Between a robot's wrist bracket and its cleaning head we need a rigid link that holds the head 98 mm away.

Datum: the bracket's lower face, on the tool's axis, positive downward. The bracket has a 30 mm bore, open upward, with two 4.5 mm cross holes 8 mm above the face, at 45° and 225°. The head's top face lies at 98 mm. It has a 30.3 mm bore, 16 mm deep, with 4.5 mm cross holes at 106 mm, at 0° and 180°. A camera and hoses hang beside the link, so 60 mm of diameter is free.

The wrist's motor can bend it with 54 N m at most, when the tool jams, and the wrist's last joint, which turns about the link's own axis, can twist it as hard. The head is full of spray, and none may climb through the link to the force sensor above the bracket. Sixty robots a year have one each.

Round, short and stiff: a turned part in 6061, painted because it lives in spray. The upper spigot and all threads are masked: a coat of 0.05 mm would add 0.1 mm to a spigot that has only 0.05 mm of play in the bracket's bore.

Each end has a 29.95 mm spigot, 16 mm long, that fits the bores. Two M4 threads cross each spigot at half its length, at the angles of the holes they meet. With a 20 mm bore the spigot's wall is 5 mm. At 54 N m the stress beside the threads is 54,000 / 1,700 = 32 MPa, far below the alloy's yield. A twist of 54 N m puts 54,000 / (2 × 15) = 1,800 N across each M4 screw, about half of what shears a stainless one of class 70, and presses on the spigot's wall with 1,800 / (4 × 5) = 90 MPa, which the alloy bears too.

Between the spigots the body is 50 mm across, so a broad shoulder helps the spigot to take the bending at the bracket. A ring of 53 mm, 5 mm high, ends it at the head.

The bore is drilled from both ends but not through, and a flat-ended tool finishes both floors: the 6 mm point of a common drill, run to full depth, would pierce the wall. A 4 mm wall stays standing 54 mm below the bracket's face, so spray can't pass, and no plug or seal is needed that could come loose.

The part in build123d (millimetres):

```python
"""Tool stem. A wall across its bore keeps spray out of the wrist.
z points up, and z = 0 lies 64 mm above the bracket's lower face: that face is at z = -64, the head's top face at z = -162.
Angles count anticlockwise, seen from above."""

import math
from build123d import *

FIT = 0.05
EASE = 0.4
BRACKET_END = -64
STEM_D, STEM_END, STEM_SPIGOT, STEM_BORE, SPIGOT_L, STEM_WALL, STEM_RING = 50, -162, 30, 20, 16, (-122, -118), (53, 5)
CUT, UP, DOWN = Mode.SUBTRACT, (Align.CENTER, Align.CENTER, Align.MIN), (Align.CENTER, Align.CENTER, Align.MAX)


def ring_of(pcd, count, z=0, start=0):
    return [Rot(0, 0, start + 360 * k / count) * Pos(pcd / 2, 0, z) for k in range(count)]


def radial(d, z, count=6, start=30):
    """Places on a cylinder's skin that look outward."""
    return [place * Rot(0, 90, 0) for place in ring_of(d, count, z, start)]


def outline(points, plane=Plane.XY):
    """A face through points (u, v) or (u, v, corner radius)."""
    with BuildSketch() as sketch:
        with BuildLine():
            Polyline(*[p[:2] for p in points], close=True)
        make_face()
        for u, v, *r in points:
            if r and r[0]:
                fillet(sketch.vertices().sort_by_distance((u, v, 0))[0], r[0])
    return plane * sketch.sketch.face()


def eased(profile, size=EASE):
    """A turned profile (diameter, z), with its square outer corners broken."""
    points = [Vector(d / 2, z) for d, z in profile]
    turn = math.copysign(1, sum(a.X * b.Y - b.X * a.Y for a, b in zip(points, points[1:] + points[:1])))
    out = []
    for a, b, c in zip(points[-1:] + points, points, points[1:] + points[:1]):
        u, v = (b - a).normalized(), (c - b).normalized()
        square = u.cross(v).Z * turn > 0.99 and b.X > 0 and min((b - a).length, (c - b).length) > 2.2 * size
        out += [b - u * size, b + v * size] if square else [b]
    return [(round(2 * p.X, 3), round(p.Y, 3)) for p in out]


def spin(profile, mode=Mode.ADD):
    revolve(outline([(d / 2, z) for d, z in profile], Plane.XZ), Axis.Z, mode=mode)


def disc(d, z0, z1, mode=Mode.ADD, at=(0, 0)):
    with Locations((*at, min(z0, z1))):
        Cylinder(d / 2, abs(z1 - z0), align=UP, mode=mode)


def drill(places, d, depth):
    """Holes that go down each place's z axis."""
    with Locations(*places):
        with Locations((0, 0, 1)):
            Cylinder(d / 2, depth + 1, align=DOWN, mode=CUT)


def stem_screws(d, z):
    return radial(d, z, 2, 45)


def stem_profile():
    top, end, d = BRACKET_END + SPIGOT_L, STEM_END - SPIGOT_L, STEM_SPIGOT - FIT
    return eased([(STEM_BORE, top), (d, top), (d, BRACKET_END), (STEM_D, BRACKET_END), (STEM_D, STEM_END + STEM_RING[1]), (STEM_RING[0], STEM_END + STEM_RING[1]), (STEM_RING[0], STEM_END), (d, STEM_END), (d, end), (STEM_BORE, end)], 0.6)


def head_screws(d):
    return radial(d, STEM_END - SPIGOT_L / 2, 2, 0)


with BuildPart() as stem:
    spin(stem_profile())
    disc(STEM_BORE, *STEM_WALL)
    drill(stem_screws(STEM_SPIGOT, BRACKET_END + SPIGOT_L / 2) + head_screws(STEM_SPIGOT), 4, 6)

result = stem.part
```
